A 2 kg drone battery is a box of four frames and two end caps round a stack of pouch cells, and this is its right side, 77 x 184 mm. It ties the front and back together when the cells swell, and backs a thin insulating wall that is bonded inside it.

Measure from its middle. The front and back frames, each 4 mm thick, have M2 threads in their edges at 36.5 to either side, at heights -80, -41, -2, 22, 51 and 80. The caps have M2 threads at 27 to either side, at heights ±89. A spring latch runs along the outside from height -2 to 22, flat at the front edge and leaning out to some 5 mm clear of the frame at the back, shares the two front screws at those heights, and is squeezed toward the frame by hand. There may be at most 2.5 mm of thickness. Count on 300 of this hand a year, used outdoors.

A solid 2 mm plate would do the job, but six batteries make every gram count, so most of it is milled away and the bonded wall closes the openings. 6061 mills cleanly from plate and takes a black anodised finish.

What remains follows the loads. Posts 7 mm wide run up both edges over the screw rows, and 9 mm rails cross the ends over the cap screws. A solid band, 24 mm high and centred 10 mm above the middle, lies behind the latch over its full height, so a squeezing thumb meets metal and not the thin wall.

Above and below the band, one diagonal rib, 3.5 mm wide, braces each opening. Without them, skewing would fall on the narrow posts and the thin wall. The windows' corners have a 2 mm radius that an end mill can leave. All sixteen screw holes are plain 2.2 mm clearance holes.

The part in FreeCAD (millimetres):

```python
"""Pack right frame. It lies flat: heights run along y, the front edge is at +x, and the inner face is on z = 0."""

import FreeCAD as App
import Part
from FreeCAD import Vector

UP = Vector(0, 0, 1)
CLEAR = {2: 2.2, 2.5: 2.9, 3: 3.4, 4: 4.5}  # ISO 273


def corners(x, y):
    return [(x, y), (-x, y), (-x, -y), (x, -y)]


def at_z(points, z):
    return [Vector(x, y, z) for x, y in points]


PACK_D = 77
PACK_H = 190
FACE_T = 4
SIDE_T = 2
WINDOW_R = 2
CAP_T = 3
CAP_RIM = 6
FRAME_H = PACK_H - 2 * CAP_T
FRAME_RAIL = 9
SIDE_POST = 7
EDGE_ROWS = (-80, -41, -2, 22, 51, 80)
CAP_SCREW_X, CAP_SCREW_Z = 27, FRAME_H / 2 - CAP_RIM / 2
BAND_Z = 10
BAND_H = 24
SIDE_RIB = 3.5
SIDE_DIAGONALS = [((34, 20), (-27, 87)), ((34, 0), (-30, -87))]


def drill(shape, points, way, d, depth):
    """Plain holes from each point along way."""
    return shape.cut([Part.makeCylinder(d / 2, depth, p, way) for p in points])


def polygon(points):
    return Part.Face(Part.makePolygon(points + points[:1]))


def rib(start, end, width):
    start, end = at_z([start, end], 0)
    run = end - start
    side = Vector(-run.y, run.x, 0) * (width / 2 / run.Length)
    return polygon([start - side, end - side, end + side, start + side])


SIDE_SCREWS = [(side * (PACK_D - FACE_T) / 2, z) for side in (1, -1) for z in EDGE_ROWS] + corners(CAP_SCREW_X, CAP_SCREW_Z)

# The path of the cutter's centre bounds each window, WINDOW_R inside its edges
paths = polygon(at_z(corners(PACK_D / 2 - SIDE_POST - WINDOW_R, FRAME_H / 2 - FRAME_RAIL - WINDOW_R), 0))
ribs = [rib((-PACK_D / 2, BAND_Z), (PACK_D / 2, BAND_Z), BAND_H + 2 * WINDOW_R)]
for start, end in SIDE_DIAGONALS:
    ribs.append(rib(start, end, SIDE_RIB + 2 * WINDOW_R))
paths = paths.cut(ribs)
windows = [f.makeOffset2D(WINDOW_R) for f in paths.Faces]

frame = Part.makeBox(PACK_D, FRAME_H, SIDE_T, Vector(-PACK_D / 2, -FRAME_H / 2, 0))
frame = frame.cut([w.extrude(UP * SIDE_T) for w in windows])
frame = drill(frame, at_z(SIDE_SCREWS, 0), UP, CLEAR[2], SIDE_T)

result = frame.removeSplitter()
Part.show(result)
```
